Rear cover of a drone's camera head, which tilts in a yoke.

- Datum: where tilt axis (x) and roll axis (y, to the rear) cross; z is up.
- Front cover: joint at y −24, 158 mm wide and 100 mm high, with a 1.5 mm gasket pressed into a 1 mm gap. Its lip reaches to y −22 inside the rear cover, 0.25 mm from the wall. M2.5 threads at x ±60, z ±32.
- Yoke arms: inner faces at x ±80. Each has a boss 30 mm across, and a ring rib of 35.4 to 37.6 mm, 2 mm high. A 4 mm lug on the rib reaches a radius of 22.5 mm, pointing back. It must stop the head at 45° up and 115° down.
- Tilt motor, inside the head on the +x side: its bell, 42 mm across, turns with the yoke and ends at x 76.
- A heat sink's plate ends at y 41.5. Its fins, 67 × 33 mm, stand out behind to y 59. A soft gasket, 4 mm thick and 75 × 41 mm outside, lies on the plate.
- An arm passes over the head at z 71, from y 0 backward; the head rolls 40° under it. When the head looks up by more than 10°, the controller narrows the roll, to 20° at the end of the tilt.
- No rubbing seals: they would load the small motors. Rain to IP54.
- 200 a year.

The cover must be light, tight and slim at the back. It is a PA12 shell with a 1.6 mm wall. Powder printing forms its curved tail and the grooves in its sides without tooling.

From the full front section the tub narrows to about 102 mm wide at y 46, so its rear corners clear the arm above when the head looks down and rolls.

Each side has a ring groove that takes the yoke's rib with 0.6 mm of clearance. Water has to turn several corners to get in, and nothing rubs. The groove widens into a sector for the lug, whose ends are the tilt stops. The floor of groove and sector is only 0.9 mm thick, and clears the tilt motor's bell by 0.5 mm. A 31.2 mm hole lets the yoke's boss through.

The back has a window of 69 × 35 mm for the fins. Its edge presses the gasket from 4 to about 3 mm. Four screws are reached from behind through 5.2 mm bores in columns. Rain stands in these bores when the head looks down, and the 2.9 mm screw holes at their ends open inside the front gasket. Left open, they would miss IP54, so a silicone plug, 6 mm across and 6 mm long, is pressed into each bore on top of its screw, wet with alcohol so that it slides. The bore squeezes it by 0.8 mm, and still by 0.5 mm if the print comes out 0.3 mm wide. A small corkscrew draws it out when the head has to be opened.

CAD program (FreeCAD, mm):

```python
"""Head tub."""

import math

import FreeCAD as App
import Part
from FreeCAD import Vector

TILT_RANGE = (-40, 110)
OVERRUN = 5  # a stop lies this far beyond each end of the tilt's range, so that the leads through the tilt axis can't be wound up
TILT_LUG_W, TILT_LUG_R = 4, 22.5
YOKE_IN = 80
YOKE_BOSS_D = 30
HEAD_SPLIT = -24
HEAD_WALL = 1.6
HEAD_GAP = 1
LABYRINTH, SEAL_RIB, SEAL_RIB_H = 0.6, (35.4, 37.6), 2  # a rib on each yoke runs in a groove of the tub, in place of a rubbing seal
HEAD_FRONT = (79, 27, 61, 48, 50)
HEAD_WAIST = (79, 25, 52, 47, 49)
HEAD_TAIL = [(0, *HEAD_WAIST), (11, 79, 21.5, 50, 47, 49), (22, 78, 16.5, 46.5, 45.5, 47.5), (31, 72.5, 12.5, 42.5, 43, 45), (39, 62.5, 10.5, 39, 38.5, 40.5),
             (46, 51, 9.5, 35.5, 31, 32.5)]
HEAD_SCREWS = [(x, z) for x in (-60, 60) for z in (-32, 32)]
HEAD_FINS = 13
HEAD_FIN = (1, 33, 17.5)
HEAD_FIN_PITCH = 5.5
CLEAR = {2: 2.4, 2.5: 2.9, 3: 3.4, 4: 4.5, 5: 5.5}
X = Vector(1, 0, 0)
Y = Vector(0, 1, 0)
SIDES = (-1, 1)


def posts(y, d, height):
    """A cylinder along Y at each of the head's screws."""
    return [Part.makeCylinder(d / 2, height, Vector(x, y, z), Y) for x, z in HEAD_SCREWS]


TILT_STOPS = (TILT_RANGE[0] - OVERRUN, TILT_RANGE[1] + OVERRUN)


def head_section(y, half, side, corner_x, corner_z, crown, inset=0):
    radius = 8
    corner = Vector(half, 0, side)
    along = (Vector(corner_x, 0, corner_z) - corner).normalize()
    normal = Vector(along.z, 0, -along.x)

    # centre of the fillet between the side and the slope
    low = Vector(half - radius, 0, side + radius * (normal.x - 1) / normal.z)

    # centre of the fillet between the slope and the crown's arc
    rise = crown - corner_z
    crown_r = (corner_x ** 2 + rise ** 2) / (2 * rise)
    crown_centre = Vector(0, 0, crown - crown_r)
    start = corner - normal * radius
    d = start - crown_centre
    t = -d.dot(along) + math.sqrt(d.dot(along) ** 2 - d.dot(d) + (crown_r - radius) ** 2)
    high = start + along * t
    crown_normal = (high - crown_centre).normalize()

    r = radius - inset
    quarter = [[low + X * r, low + (X + normal).normalize() * r, low + normal * r],
               [high + normal * r, high + (normal + crown_normal).normalize() * r, high + crown_normal * r]]
    fillets = []
    for sx, sz in ((1, 1), (-1, 1), (-1, -1), (1, -1)):
        arcs = [[Vector(sx * p.x, y, sz * p.z) for p in arc] for arc in quarter]
        if sx * sz < 0:
            arcs = [arc[::-1] for arc in reversed(arcs)]
        fillets += arcs

    edges = []
    for i, arc in enumerate(fillets):
        end, following = arc[2], fillets[(i + 1) % len(fillets)][0]
        edges.append(Part.Arc(*arc).toShape())
        if i in (1, 5):
            top = Vector(0, y, math.copysign(crown - inset, end.z))
            edges.append(Part.Arc(end, top, following).toShape())
        else:
            edges.append(Part.LineSegment(end, following).toShape())
    return Part.Wire(edges)


TUB_RIM = HEAD_SPLIT + HEAD_GAP / 2


def tub_skin(inset=0):
    flare_end, waist = HEAD_SPLIT + 3 - 0.5 * inset, HEAD_SPLIT + 7.5 - 0.9 * inset
    front = Part.makeLoft([head_section(y, *row, inset) for y, row in ((TUB_RIM, HEAD_FRONT), (flare_end, HEAD_FRONT), (waist, HEAD_WAIST), (HEAD_TAIL[0][0], HEAD_WAIST))],
                          True, True)
    tail = Part.makeLoft([head_section(y - inset * k / (len(HEAD_TAIL) - 1), *row, inset * (1 - 0.1 * k)) for k, (y, *row) in enumerate(HEAD_TAIL)],
                         True, False, False, 8)
    return front.removeSplitter().fuse(tail)


TUB_SEAT_Y, TUB_BACK = HEAD_SPLIT + 4, HEAD_TAIL[-1][0]
FIN_ROOM = (HEAD_FIN_PITCH * (HEAD_FINS - 1) + HEAD_FIN[0] + 2, HEAD_FIN[1] + 2)


def yoke_seat(rim, x0, x1):
    """The room that a yoke's rib and lug sweep in the tub's side, with a rim round it."""
    low, high = (math.radians(-stop) for stop in reversed(TILT_STOPS))
    reach = TILT_LUG_R + LABYRINTH + rim - 0.01
    ring = SEAL_RIB[1] / 2 + LABYRINTH + rim
    half_lug = TILT_LUG_W / 2 + 2 * rim

    def at(r, angle):
        return Vector(x0, r * math.cos(angle), r * math.sin(angle))

    def arc(r, a, b):
        return Part.Arc(at(r, a), at(r, (a + b) / 2), at(r, b)).toShape()

    a0, a1 = low - math.asin(half_lug / reach), high + math.asin(half_lug / reach)
    b0, b1 = high + math.asin(half_lug / ring), low - math.asin(half_lug / ring) + 2 * math.pi
    outline = Part.Wire([
        arc(reach, a0, a1),
        Part.LineSegment(at(reach, a1), at(ring, b0)).toShape(),
        arc(ring, b0, b1),
        Part.LineSegment(at(ring, b1), at(reach, a0)).toShape(),
    ])
    seat = Part.Face(outline).extrude(X * (x1 - x0))
    if not rim:
        seat = seat.cut(Part.makeCylinder(SEAL_RIB[0] / 2 - LABYRINTH, abs(x1 - x0), Vector(min(x0, x1), 0, 0), X))
    return seat


def make_head_tub():
    floor = YOKE_IN - SEAL_RIB_H - LABYRINTH
    room = tub_skin(HEAD_WALL).cut(posts(HEAD_SPLIT, 8, 80))
    tub = tub_skin().cut(room)
    tub = tub.fuse(posts(HEAD_SPLIT, 7, 2))
    tub = tub.cut(posts(TUB_SEAT_Y - 5, CLEAR[2.5], 5))
    tub = tub.cut(posts(TUB_SEAT_Y, 5.2, 80))  # a silicone plug on each screw keeps rain out
    for s in SIDES:
        tub = tub.fuse(yoke_seat(1.2, s * (floor - 0.9), s * (YOKE_IN - LABYRINTH)))
        tub = tub.cut(yoke_seat(0, s * floor, s * YOKE_IN))
        tub = tub.cut(Part.makeCylinder(YOKE_BOSS_D / 2 + LABYRINTH, 5, Vector(s * YOKE_IN, 0, 0), Vector(-s, 0, 0)))
    # the sink's fins stand out here
    window = Part.makeBox(FIN_ROOM[0], HEAD_WALL, FIN_ROOM[1], Vector(-FIN_ROOM[0] / 2, TUB_BACK - HEAD_WALL, -FIN_ROOM[1] / 2))
    window = window.makeFillet(1, [e for e in window.Edges if e.BoundBox.YLength > HEAD_WALL / 2])
    return tub.cut(window)


result = make_head_tub()
Part.show(result)
```
